Purpose: to keep the locating bearing of a wheel axle in its housing.

The bearing's outer ring is 100 mm across, and its face is level with the housing's flange. A shoulder behind the ring stops it the other way. The flange is 170 mm across, and four M12 screws pass through it on a 145 mm circle, at 45° to the horizontal. They may hold this part too.

A 70 mm axle nut turns in front of the bearing and projects 13 mm. The bearing has its own seal, which must not be touched: press on the ring only outside 90 mm diameter. The wheel's side force reaches 4.9 kN either way.

It works in a dry, dusty hall; 160 pieces are needed a year.

The ring's face is level with the flange, so a flat washer can keep it in without a step or a spigot. It does not clamp the ring: one that is a tenth of a millimetre narrower than its seat is deep keeps that much end play. That makes this a laser-cut piece of S235, zinc plated, with no machining.

Its 93 mm hole leaves a 3.5 mm lip over the bearing's outer ring and clears the turning nut by 11.5 mm all round. The seal sets its size. The screw holes let the cover sit 0.75 mm off centre, and the housing's spigot has 0.2 mm of play all round in the rocker plate that the screws go into, so the hole's edge can come 0.95 mm inward. A 91 mm hole, only 0.5 mm outside the 90 mm limit, could come 0.45 mm too far in, and 92 mm would leave 0.05 mm, too little for a laser cut. At 93 mm the edge stays 0.55 mm outside the limit, and the lip is still 2.55 mm at its narrowest.

The thickness is 6 mm. Only the four screws hold the plate, so it bends most midway between them. On each side of a line through two such places, half the side force, 2.45 kN, acts on the lip 30 mm from the line, and two screws hold it at 51 mm. 2.45 kN × 21 mm, over two sections of 38.5 × 6 mm, bends the plate at about 110 MPa on average, under half of the 235 MPa at which S235 yields.

Outside it follows the 170 mm flange. Four 13.5 mm holes let the housing's own screws hold both parts, so the cover needs no threads of its own.

The model, in CadQuery:

```python
"""Bearing cover. Keeps the locating bearing's outer ring in its housing."""

import math
import cadquery as cq

CLEAR = {3: 3.4, 4: 4.5, 5: 5.5, 6: 6.6, 8: 9, 10: 11, 12: 13.5, 16: 17.5}  # clearance holes, ISO 273 medium
INNER_HOUSING = (120, 170, 15, 20)
INNER_HOUSING_PCD = 145
BEARING_COVER_HOLE = 93  # stays off the bearing's seal, however far off centre the cover sits
BEARING_COVER_T = 6


def circle_of(radius, count, start=45):
    return [(radius * math.cos(a), radius * math.sin(a)) for k in range(count) for a in [math.radians(start + 360 * k / count)]]


INNER_HOUSING_SCREWS = circle_of(INNER_HOUSING_PCD / 2, 4)

cover = (
    cq.Workplane("XY")
    .circle(INNER_HOUSING[1] / 2)
    .circle(BEARING_COVER_HOLE / 2)
    .pushPoints(INNER_HOUSING_SCREWS)
    .circle(CLEAR[12] / 2)
    .extrude(BEARING_COVER_T)
)

result = cover
```
